On a stacker's fork carriage, the upright back plate stands 40 mm ahead of the plane where the pallet and its load come to rest. A junction box and cable glands sit in that recess, up to 26 mm deep and up to 291 mm above the fork top. The box's body ends at 278 mm; above that there is only its screwed foot, up to 10 mm deep. The glands' leads bend round within 1 mm of the load's plane, about 245 to 265 mm up. We want a piece at each end of the recess that keeps loads out of it and stiffens the plate's edge.

From the fork top and the load's plane: the back plate's rear face is at 40 mm, from -68 to 365 mm high, and ends 355 mm from the truck's centre. A solid fork heel fills the recess from -68 to 100 mm, with its end face 340 mm from the centre.

If a pallet sits crooked, the truck can push it against one side with 2.6 kN. Plate and heel are S355, and all of it is painted as one. We need 800 a year.

Between the heel's end and the plate's edge there are 15 mm, so I take 15 mm plate, set on edge. S355 matches the parts that it is welded to. The outline is flat, and laser cutting makes it whole.

The cheek fills the recess's full 40 mm from the bottom edge at -68 mm up to about 294 mm. Up to that height a load stops on its rear edge, 14 mm short of the junction box. Pushed with 2.6 kN on a 20 mm length of that edge, it sees about 9 MPa.

Above 294 mm the edge leans forward, after a 20 mm radius, and leaves 8 mm of depth at the top, 350 mm up. The stiffness then fades out along the back plate and does not end at a hard corner beside the weld. The top stays 15 mm below the plate's own, which leaves room for the weld to end. The lower rear corner is rounded to 3 mm.

The corner where the lean starts is 300 mm up because of what lies in the recess. The glands' leads lie within 1 mm of the load's plane up to 265 mm. With a lean from 245 mm, the edge would be 6 mm back there, and a load that juts out only at that height could pinch them. The junction box would be only just clear: at the top of its body, 278 mm up, the edge would be 10 mm back and 4 mm of the 14 would be left. At full depth the edge stops a load short of the leads too, though by less than 1 mm.

CAD program (CadQuery, mm):

```python
"""Carriage cheek, drawn lying flat: x runs forward from the load's plane, y up from the fork top, z through the plate."""

import cadquery as cq

HEEL_H = 68
BACK_X = 40
BACK_TOP = 365
CHEEK_T = 15


def make_cheek():  # leans only above the glands' leads and the junction box
    top = BACK_TOP - 15
    return (
        cq.Workplane("XY")
        .polyline([(0, -HEEL_H), (BACK_X, -HEEL_H), (BACK_X, top), (BACK_X - 8, top), (0, top - 50)])
        .close()
        .extrude(CHEEK_T)
        .edges(cq.selectors.NearestToPointSelector((0, -HEEL_H, CHEEK_T / 2)))
        .fillet(3)
        .edges(cq.selectors.NearestToPointSelector((0, top - 50, CHEEK_T / 2)))
        .fillet(20)
    )


result = make_cheek()
```
